This body is the vacuum wall of a hot-wire gauge head, 2,000 a year; it hangs on an ISO 2861 KF16 port, holds full vacuum and 150 kPa absolute, is baked at 80 °C, and may weigh 60 g. Heights run from the flange's sealing face: a 22 mm filament hangs from 8 to 30 mm, 1.5 mm off the axis, and needs a wall within 2 mm, with a 0.8 mm support wire 1.2 mm to the other side; a feedthrough disc, 9 mm across with a 0.5 mm rim and a 7.4 mm hub 2 mm thick, closes the air end at 37 mm, leak-tight and without glue. A 9 × 1.5 mm filter disc and its 10 × 1 mm DIN 472 ring come out through the flange, and on the air side sit a 2.3 × 2 mm temperature chip and a connector sleeve, 17 mm bore and 20 mm outside, from 31 mm up, with 2 mm set screws 2.5 mm above its foot reaching in to a radius of 8 mm.

Every interface is round, so the body is turned from 316L bar, which resists corrosion and welds cleanly. A 6 mm bore puts the wall 1.4 mm from the filament and leaves the same gap beside the support.

At the air end the disc's rim drops into a 9.05 × 0.5 mm seat inside an 11 mm lip, so two thin edges meet for a laser weld. The 8.4 mm relief beneath opens into the bore and traps no gas. Beside the lip, a flat shoulder at 36 mm takes the temperature chip.

The filter lies in a 9.2 mm bore, with the ring's 10.4 × 1.1 mm groove in front of it. A 16.94 mm spigot guides the sleeve, and a groove 2.5 mm wide receives the set screws.

Between flange and sleeve the neck is only 13 mm across. That still leaves a 3.5 mm wall, or 1.9 mm round the filter, and brings the body to about 48 g; a 20 mm neck would add some 36 g.

The model, in FreeCAD:

```python
"""Cell body."""

from math import radians, tan

import FreeCAD as App
import Part
from FreeCAD import Vector

KF_D, KF_RIM, KF_TAPER, KF_RECESS, KF_RECESS_H = 30, 3, 15, 17.2, 2.5  # ISO 2861 KF16
NECK_D, NECK_TOP, EDGE = 13, 30, 0.3
NECK_FOOT = KF_RIM + (KF_D - NECK_D) / 2 * tan(radians(KF_TAPER))
SLEEVE_D = 20
SLEEVE_Z = 31
SLEEVE_BORE = 17
SLEEVE_PLAY = 0.06
GRUB_L = 2
GRUB_Z = 2.5
GROOVE_W = 2.5
GROOVE_D = SLEEVE_D - 2 * GRUB_L
SPIGOT_TOP, LIP_D, CELL_H, CELL_BORE = 36, 11, 37, 6
FRIT_T = 1.5
FRIT_SEAT = 9.2
CLIP_BORE = 10
CLIP_GROOVE = 10.4
CLIP_SLOT = 1.1
CLIP_Z = 3.3
HEADER_RIM = 0.5
HEADER_SEAT = 9.05
RELIEF_D, RELIEF_H = 8.4, 2.6  # open to the cell, so no gas is trapped under the weld

spigot = (SLEEVE_BORE - SLEEVE_PLAY) / 2
groove_z = SLEEVE_Z + GRUB_Z
profile = [
    (CELL_BORE / 2, 0), (KF_D / 2 - EDGE, 0), (KF_D / 2, EDGE), (KF_D / 2, KF_RIM), (NECK_D / 2, NECK_FOOT),
    (NECK_D / 2, NECK_TOP), (SLEEVE_D / 2, NECK_TOP), (SLEEVE_D / 2, SLEEVE_Z), (spigot, SLEEVE_Z),
    # groove for the sleeve's set screws
    (spigot, groove_z - GROOVE_W / 2), (GROOVE_D / 2, groove_z - GROOVE_W / 2),
    (GROOVE_D / 2, groove_z + GROOVE_W / 2), (spigot, groove_z + GROOVE_W / 2),
    (spigot, SPIGOT_TOP - 2 * EDGE), (spigot - EDGE, SPIGOT_TOP), (LIP_D / 2, SPIGOT_TOP),
    (LIP_D / 2, CELL_H), (CELL_BORE / 2, CELL_H),
]
points = [Vector(x, 0, z) for x, z in profile]
face = Part.Face(Part.makePolygon(points + points[:1]))
body = face.revolve(Vector(0, 0, 0), Vector(0, 0, 1), 360)

body = body.cut(Part.makeCylinder(KF_RECESS / 2, KF_RECESS_H))
body = body.cut(Part.makeCylinder(CLIP_BORE / 2, CLIP_Z))
# circlip groove and the filter's seat
body = body.cut(Part.makeCylinder(CLIP_GROOVE / 2, CLIP_SLOT, Vector(0, 0, CLIP_Z)))
body = body.cut(Part.makeCylinder(FRIT_SEAT / 2, CLIP_SLOT + FRIT_T, Vector(0, 0, CLIP_Z)))
body = body.cut(Part.makeCylinder(RELIEF_D / 2, RELIEF_H, Vector(0, 0, CELL_H - RELIEF_H)))
body = body.cut(Part.makeCylinder(HEADER_SEAT / 2, HEADER_RIM, Vector(0, 0, CELL_H - HEADER_RIM)))

result = body
Part.show(result)
```
